A finger throws this lever 50° either way to switch one stage of an amplifier. All sizes are from its pivot. It turns on two bosses, pressed in from both sides with spigots of 5.03 mm, each 2.9 mm long. The handle has a 6 mm foot and an M4 stud that enters the lever by 6 mm; its end is 48 mm out and may take 60 N. A 2 mm roller pin sits 13.5 mm out, 15° behind the plumb line when the handle is upright, with a roller starting 3.2 mm either side of the lever's mid-plane. Above lies a steel frame, underside at 4 mm, with a slot 7.4 × 36 mm; it must stop the lever. On it, from 5.5 to 8 mm, is a visible plate whose 7 × 34.4 mm slot should stay filled at every angle. The frame's nearest wall is 26 mm behind. 4,000 a year.

Six millimetres of brass plate fills the 7 mm slot and leaves 0.2 mm to each roller. The outline is cut, the holes reamed and tapped in a jig, and the piece nickel-plated.

The upper part is a round back of 17.5 mm radius. A circle about the pivot looks the same at every angle, so the slot stays filled; at the plate's underside it is 33.2 mm long in a 34.4 mm slot.

The lower part grows to 22 mm radius. Its two upper edges are cut so that each lies flat against the frame at 50°, from 18 to 21.6 mm out. There 60 × 48 / 18 = 160 N spreads over 3.6 × 6 mm, or 7 MPa.

A small flat, 17.2 mm up, seats the handle, with an M4 thread 7.5 mm deep below it. The bosses' 5 mm hole is 0.03 mm smaller than their spigots.

CAD program (CadQuery, mm):

```python
"""Key lever."""

from math import cos, radians, sin
import cadquery as cq

PITCH = {2: 0.4, 2.5: 0.45, 3: 0.5, 4: 0.7}
PIVOT_DROP = 5.5
THROW = 50
LEVER_T, CAM_R, SHOULDER_R, HANDLE_SEAT = 6, 17.5, 22, 17.2
HANDLE_THREAD = 6
BOSS_SEAT_D = 5
ROLLER_PIN = 2
ROLLER_ARM = 13.5
PAST_CENTRE = 65
RUN = 0.1  # play of drilled fits; reamed ones have half of it
FRAME_T = 1.5
FRAME_UNDER = PIVOT_DROP - FRAME_T


def polar(radius, angle):
    return radius * cos(radians(angle)), radius * sin(radians(angle))


ROLLER_HOLE = polar(ROLLER_ARM, PAST_CENTRE - THROW - 90)


def key_lever_blank():
    """A round back, and two shoulders that meet the frame at the ends of the throw."""
    blank = cq.Workplane("XY").circle(SHOULDER_R).extrude(LEVER_T / 2, both=True)
    above_frame = (
        cq.Workplane("XY")
        .box(2 * SHOULDER_R, SHOULDER_R, LEVER_T, centered=(True, False, True))
        .translate((0, FRAME_UNDER, 0))
    )
    for side in (-1, 1):
        blank = blank.cut(above_frame.rotate((0, 0, 0), (0, 0, 1), side * THROW))
    cam = cq.Workplane("XY").circle(CAM_R).extrude(LEVER_T / 2, both=True)
    seat = (
        cq.Workplane("XY")
        .box(CAM_R, 1, LEVER_T, centered=(True, False, True))
        .translate((0, HANDLE_SEAT, 0))
    )
    return blank.union(cam).cut(seat)


lever = (
    key_lever_blank()
    .faces(">Z")
    .workplane(origin=(0, 0, 0))
    .pushPoints([(0, 0)])
    .hole(BOSS_SEAT_D)
    .pushPoints([ROLLER_HOLE])
    .hole(ROLLER_PIN + RUN / 2)
)
for diameter, depth in ((4, HANDLE_THREAD + 1.5), (4 - PITCH[4], HANDLE_THREAD + 3.5)):
    lever = lever.cut(
        cq.Workplane("XZ", origin=(0, HANDLE_SEAT, 0)).circle(diameter / 2).extrude(depth)
    )

result = lever
```
